We need the lowest plate of a racing quadcopter's frame, 1,000 a year. Four separate arms lie on its upper face and are clamped down by a second plate above them.

Measure from the frame's centre, x across and y along. M3 bolts come up from below at (±15.25, ±15.25), (±16.5, ±28) and (±25.2, ±25.3). The three in each quarter also locate that arm. Each arm's inner end lies 18 mm from the centre and its motor 108 mm out, at (±69.5, ±82.5).

A motor lifts with 15 N. In an inverted fall it is pushed back towards this plate with 150 N. A 180 g battery hangs underneath on a strap up to 20 mm wide, which wraps the plate across y = 0. Expect wet grass and stones. Keep it light.

The fall sets the thickness. An arm pushed with 150 N at 108 mm bears on the plate's rim, 41 mm from the centre, with about 150 × 90/23 = 590 N. That acts 5.3 mm outside the arm bolt, on a section about 8 mm wide beside the hole. At 3 mm thick the stress is 590 × 5.3/12 = 260 MPa. At 2 mm it would pass 7075-T6's yield of about 500 MPa.

I rout it from 7075-T6 sheet and anodise it. The twelve bolt holes are 3.1 mm, close enough to locate the arms. The outline spreads to an ear at each arm and narrows to 37.6 mm at y = 0, where the strap sits. Between the ears, front and rear are cut back to 16.5 mm from the centre. Four windows take out another 1.4 g; their 0.8 mm corners suit a 1.5 mm cutter. There is also a 7 mm centre hole and four 3.3 mm holes round it.

CAD program (build123d, mm):

```python
"""Bottom plate."""

import math
from build123d import *

BOTTOM_T = 3
STACK = 30.5 / 2  # standard 30.5 mm flight stack
POST_X, POST_Y = 16.5, 28
ARM_BOLT = (25.2, 25.3)
M3_HOLE = 3.3
M3_CLOSE = 3.1  # the three bolts at each arm's root also locate it
CORNERS = [(1, -1), (-1, -1), (-1, 1), (1, 1)]  # front left, front right, rear right, rear left
PLATE_WAIST = [(18.8, 10.5, 20), (32.4, 25.8, 0.8)]
BOLT_EAR = [(18, 32, 3), (13, 31.4, 3.2)]
BOTTOM_QUARTER = [*PLATE_WAIST, (25.3, 32.6, 0.8), (21.3, 29.6, 3), *BOLT_EAR, (13.2, 21, 4), (5.5, 16.5, 15)]
WINDOW = [(4.2, 4.2, 0.8), (8.5, 4.2, 0.8), (12.2, 8, 0.8), (8, 12.2, 0.8), (4.2, 8.5, 0.8)]
CENTRE_HOLE, SMALL_HOLE_R = 7, 11


def both_sides(half):
    return [*half, *[(-p[0], *p[1:]) for p in half[::-1]]]


def outline(corners):
    """A face of straight edges, with a tangent arc at each corner that has a radius."""
    turns = []
    for before, here, after in zip(corners[-1:] + corners[:-1], corners, corners[1:] + corners[:1]):
        p, radius = Vector(here[:2]), here[2] if len(here) > 2 else 0
        back, on = (Vector(before[:2]) - p).normalized(), (Vector(after[:2]) - p).normalized()
        half = math.acos(back.dot(on)) / 2
        reach = radius / math.tan(half)
        turns.append((p + back * reach, p + (back + on).normalized() * (radius / math.sin(half) - radius), p + on * reach))
    edges = []
    for (start, middle, end), following in zip(turns, turns[1:] + turns[:1]):
        if start != end:
            edges.append(Edge.make_three_point_arc(start, middle, end))
        edges.append(Edge.make_line(end, following[0]))
    face = Face(Wire(edges))
    return face if face.normal_at().Z > 0 else -face


def four(x, y):
    return [(sx * x, sy * y) for sx, sy in CORNERS]


def plate_windows():
    with BuildSketch() as windows:
        with PolarLocations(0, 4):
            add(outline(WINDOW))
        Circle(CENTRE_HOLE / 2)
    return windows.sketch


with BuildPart() as plate:
    with BuildSketch():
        add(outline(both_sides([*[(x, -y, r) for x, y, r in BOTTOM_QUARTER[::-1]], *BOTTOM_QUARTER])))
        add(plate_windows(), mode=Mode.SUBTRACT)
        with PolarLocations(SMALL_HOLE_R, 4):
            Circle(M3_HOLE / 2, mode=Mode.SUBTRACT)
        with Locations(*four(STACK, STACK), *four(POST_X, POST_Y), *four(*ARM_BOLT)):
            Circle(M3_CLOSE / 2, mode=Mode.SUBTRACT)
    extrude(amount=BOTTOM_T)

result = plate.part
```
